A child steers a toy with two thumb levers on a transmitter. Each lever needs something comfortable to push.

- The lever is 3 mm square and stands 3.2 mm above the flat front of the case. It slides 5 mm each way from its middle, in a way 5 mm deep that leaves it 0.2 mm of play across the travel.
- A raised panel begins 17 mm to one side of the lever, across its travel; the case ends 13 to 14 mm to the other side.
- It must not scrape the case, and must stay on when a thumb lifts it.
- It should stand out from the dark case and point sideways like an arrow.
- Yearly need: 300,000.

A thumb needs area more than height, so the knob is a low arrow shape, 19 mm across the travel, 15 mm along it and 5 mm high, with a bevelled top edge. It is moulded in ABS and sprayed silver.

A square hole of 2.94 mm is pressed on the 3 mm lever, and that grip holds it without glue or a screw. The hole is 2.6 mm deep, so the lever's end stops the knob 3.2 - 2.6 = 0.6 mm above the case. The knob needs that gap: the lever can lean by 0.2 / 5 = 0.04, so a thumb on the knob's end, 10 mm out, pushes it down by 0.4 mm, which leaves 0.2 mm. A hole 3 mm deep would grip more of the lever, but its gap of 0.2 mm would let the knob scrape.

Below, the knob is hollow with 1.7 mm walls round a square hub of 5.6 mm, which keeps the top from sinking. Three grooves, 0.8 mm deep, mark the top. The gate lies at the rim.

The model, in CadQuery:

```python
"""Stick knob."""

import math
import cadquery as cq


def polar(r, angle, centre=(0, 0)):
    return centre[0] + r * math.cos(math.radians(angle)), centre[1] + r * math.sin(math.radians(angle))


def bearing(a, b):
    return math.degrees(math.atan2(b[1] - a[1], b[0] - a[0]))


def inset(points, by):
    """The corners of a polygon that runs anticlockwise, moved in."""
    out = []
    for before, corner, after in zip([points[-1], *points], points, [*points[1:], points[0]]):
        first, turn = bearing(before, corner), (bearing(corner, after) - bearing(before, corner) + 180) % 360 - 180
        out.append(polar(by / math.cos(math.radians(turn / 2)), first + turn / 2 + 90, corner))
    return out


outline = [(-9, 0), (-5, -7.5), (2, -7.5), (10, -4), (10, 4), (2, 7.5), (-5, 7.5)]
knob = (
    cq.Workplane("XY")
    .polyline(outline).close()
    .workplane(offset=3).polyline(inset(outline, 0.1)).close()
    .workplane(offset=2).polyline(inset(outline, 1.8)).close()
    .loft(ruled=True)
)
for x in (1, 3.6, 6.2):
    knob = knob.cut(cq.Workplane("XY", origin=(x, 0, 4.2)).rect(1.2, 2 * (3.6 - x / 8)).extrude(1.8))

base = cq.Workplane("XY", origin=(0, 0, -1))
hollow = base.polyline(inset(outline, 1.7)).close().extrude(3.6)
hollow = hollow.cut(cq.Workplane("XY", origin=(0, 0, -1)).rect(5.6, 5.6).extrude(4))
knob = knob.cut(hollow)

# the lever's end stops the knob 0.6 above the case, clear of it when the lever leans
knob = knob.cut(cq.Workplane("XY", origin=(0, 0, -1)).rect(2.94, 2.94).extrude(3.6))

result = knob
```
